- Job: lower half of the clamp that holds one arm's root tube inside a quadcopter's body. The upper half closes on it from above.
- Datum: the tube's axis, at the clamp's middle.
- Tube: 30 mm outside.
- Below: a 1.5 mm deck whose top face is 18.5 mm under the axis. M4 x 8 screws come up through it at ±12 mm along the tube and ±19 mm across.
- Above: M4 x 20 screws come down at the same four places and reach 7.5 mm below the axis. The halves must not touch before the tube is gripped.
- Load: 108 N of lift, 415 mm outboard of the middle, so 45 N m.
- Dry inside a sealed body.
- 1,600 a year.

The 45 N m has to leave the tube as a pair of forces, so the two bearing places should lie far apart. I make the saddle 34 mm long and mill a 14 mm slot across its middle. That leaves two ribs of 10 mm with their centres 24 mm apart, and lift presses on the inner one with about 45 / 0.024 = 1.9 kN. A 3 mm floor joins them, 0.5 mm clear of the tube.

The section is the same all along, so a 6061 extrusion 48 mm wide gives the half-round seat, and a saw gives the length. The top face stops 0.3 mm below the axis to leave room for clamping. Four M4 threads run right through at ±12 and ±19 mm. Each takes the deck screw from below and the clamp screw from above, and the two do not meet. Small chamfers on the seat's edges let the tube drop in.

The model, in CadQuery:

```python
"""Lower saddle."""

import cadquery as cq

ARM_D = 30
LEAD = 0.5  # lead-in chamfer
DECK_T = 1.5
LOWER_DECK_Z, UPPER_DECK_Z = 416, 454.5
SADDLE_L = 34
SADDLE_W = 48
SADDLE_SPLIT = 0.6
SADDLE_HOLES = tuple((x, y) for x in (-12, 12) for y in (-19, 19))
SADDLE_H = (UPPER_DECK_Z - LOWER_DECK_Z - DECK_T) / 2
SADDLE_GAP, SADDLE_FLOOR = 14, 3  # the lower saddle bears on two ribs


def saddle_section():
    """The extruded section of both saddles, below the tube's axis."""
    return (
        cq.Sketch()
        .push([(0, -(SADDLE_H + SADDLE_SPLIT / 2) / 2)])
        .rect(SADDLE_W, SADDLE_H - SADDLE_SPLIT / 2)
        .reset()
        .circle(ARM_D / 2, mode="s")
        .reset()
        .vertices(">Y")
        .chamfer(LEAD)
        .reset()
    )


def saddle(hole_d):
    return (
        cq.Workplane("YZ")
        .placeSketch(saddle_section())
        .extrude(SADDLE_L / 2, both=True)
        .copyWorkplane(cq.Workplane("XY"))
        .pushPoints(SADDLE_HOLES)
        .hole(hole_d)
    )


gap = (
    cq.Workplane("XY", origin=(0, 0, SADDLE_FLOOR - SADDLE_H))
    .box(SADDLE_GAP, SADDLE_W, SADDLE_H - SADDLE_FLOOR, centered=(True, True, False))
)

result = saddle(4).cut(gap)
```
